A turntable's controller needs one mark per turn to find its zero. An inductive M12 switch with a 4 mm range looks up at the aluminium deck from 6 mm below, at a radius of 225 mm. Give it something to see.

The deck is 15 mm thick and turns at up to 60°/s. On its underside are two M4 threads, 32 mm apart, lying along the direction of travel with their middle at the 225 mm radius. Four caps that don't turn reach up to 2 mm below the deck, out to a radius of 213 mm; from there to 250 mm the space is free. Nothing on your part may come closer than 1.5 mm to the switch. The place is dusty but dry. One per robot, 400 a year.

The switch must notice the mark and ignore the deck. Steel gives the strongest signal, so the flag is S235. At 4 mm thick it brings the gap down from 6 mm to 2 mm, half the switch's range.

It is a flat plate, 50 mm along the travel and 20 mm across. Across, that covers the 12 mm switch face with 4 mm to spare each side, and the inner edge, at a radius of 215 mm, passes the caps by 2 mm. Along, it leaves room for both screws outside the middle, where 23 mm of unbroken steel passes over the switch.

Raised screw heads would use up the gap, so both holes are countersunk and the heads lie flush. The 4 mm thickness holds the 2.5 mm deep seat with metal to spare.

The blank is laser-cut with 4 mm corners, tumbled to remove the burr, and zinc-plated against rust. It needs no bend and no tool of its own.

The part in build123d (millimetres):

```python
"""Deck flag, drawn upside down: z = 0 lies against the deck's underside, and the countersunk face looks down at the switch. y runs along the travel."""

from functools import cache
from build123d import *

DECK_FLAG = (20, 50, 4)
DECK_FLAG_PITCH = 32
CLEAR = {3: 3.4, 4: 4.5, 5: 5.5, 6: 6.6, 8: 9, 10: 11}
UP, DOWN = (0, 0, 1), (0, 0, -1)
UNDER = (Align.CENTER, Align.CENTER, Align.MAX)


def grid(dx, dy, x=0, y=0):
    return [(x + i * dx / 2, y + j * dy / 2) for i, j in ((1, 1), (-1, 1), (-1, -1), (1, -1))]


def pair(x, y):
    return [(x, y), (x, -y)]


def level(z, down=False):
    return Plane((0, 0, z), (1, 0, 0), DOWN if down else UP)


DECK_FLAG_HOLES = pair(0, DECK_FLAG_PITCH / 2)


def holes(points, d, depth, plane):
    """Holes that go down from a plane."""
    with Locations(plane), Locations(*points):
        Cylinder(d / 2, depth, align=UNDER, mode=Mode.SUBTRACT)


def countersunk(points, screw, depth, plane):
    """Clearance holes with the 90 degree seat of an ISO 10642 head."""
    holes(points, CLEAR[screw], depth, plane)
    with Locations(plane), Locations(*points):
        Cone(screw / 2, 1.12 * screw, 0.62 * screw, align=UNDER, mode=Mode.SUBTRACT)


def rounded(points, radius):
    with BuildSketch() as outline:
        Polygon(*points, align=None)
        fillet(outline.vertices(), radius)
    return outline.sketch


def window(x, y, w, h, radius):
    return rounded(grid(w, h, x, y), radius)


@cache
def make_deck_flag():
    w, h, t = DECK_FLAG
    with BuildPart() as flag:
        extrude(window(0, 0, w, h, 4), t)
        countersunk(DECK_FLAG_HOLES, 4, t, level(t))
    return flag.part


result = make_deck_flag()
```
